Two links side by side hold a drone's landing leg down. When the drone lands hard they are squeezed with up to 10 kN between them. When the leg is raised they swing slowly, a few times a day, on greased pins.

One end turns on a 7.95 mm steel pin in the leg, the other on a 9.95 mm bronze trunnion. The pin centres are 29 mm apart, and that distance sets where the leg locks. Each link runs in a 4.4 mm space between the leg's horn and a cheek plate, and must rub on neither. Dust gets in. Please design the link for 240 a year.

Each link carries 5 kN in compression, so it can be short and straight, with no bend between its eyes.

It is 4 mm thick, which leaves 0.2 mm on either side in the 4.4 mm space. The 9 mm shank then sees 5,000 / 36 = 139 MPa. At the smaller pin the bearing pressure is 5,000 / (8 x 4) = 156 MPa, acceptable in 7075-T6 for a joint that hardly moves under that load.

The bores are 8 and 10 mm, giving 0.05 mm of running clearance. The eyes are 14 and 15 mm across, so 3 and 2.5 mm of metal surrounds them. Radii of 4.2 mm blend eye into shank and suit an ordinary end mill.

Both eyes are reamed from one zero, because the 29 mm between them decides the locked position. Facing to thickness comes last.

CAD program (FreeCAD, mm):

```python
"""Toggle link."""

import FreeCAD as App
import Part
from FreeCAD import Vector

MILL_CORNER = 4.2
LINK_LENGTH = 29
LINK_T = 4
LINK_W = 9
LINK_EYES = (14, 15)
HORN_PIN_D = 8
TRUNNION_D = 10

link = Part.makeBox(LINK_LENGTH, LINK_W, LINK_T, Vector(0, -LINK_W / 2, -LINK_T / 2))
eyes = []
for x, d in zip((0, LINK_LENGTH), LINK_EYES):
    eyes.append(Part.makeCylinder(d / 2, LINK_T, Vector(x, 0, -LINK_T / 2)))
# turn the far eye so that its seam lies inside the link
eyes[1].rotate(Vector(LINK_LENGTH, 0, 0), Vector(0, 0, 1), 180)
link = link.multiFuse(eyes).removeSplitter()

# upright edges where the eyes meet the sides of the link
corners = [
    e for e in link.Edges
    if abs(abs(e.CenterOfMass.y) - LINK_W / 2) < 0.01 and abs(e.CenterOfMass.z) < 0.01
]
link = link.makeFillet(MILL_CORNER, corners)

for x, d in zip((0, LINK_LENGTH), (HORN_PIN_D, TRUNNION_D)):
    link = link.cut(Part.makeCylinder(d / 2, LINK_T + 2, Vector(x, 0, -LINK_T / 2 - 1)))

result = link
Part.show(result)
```
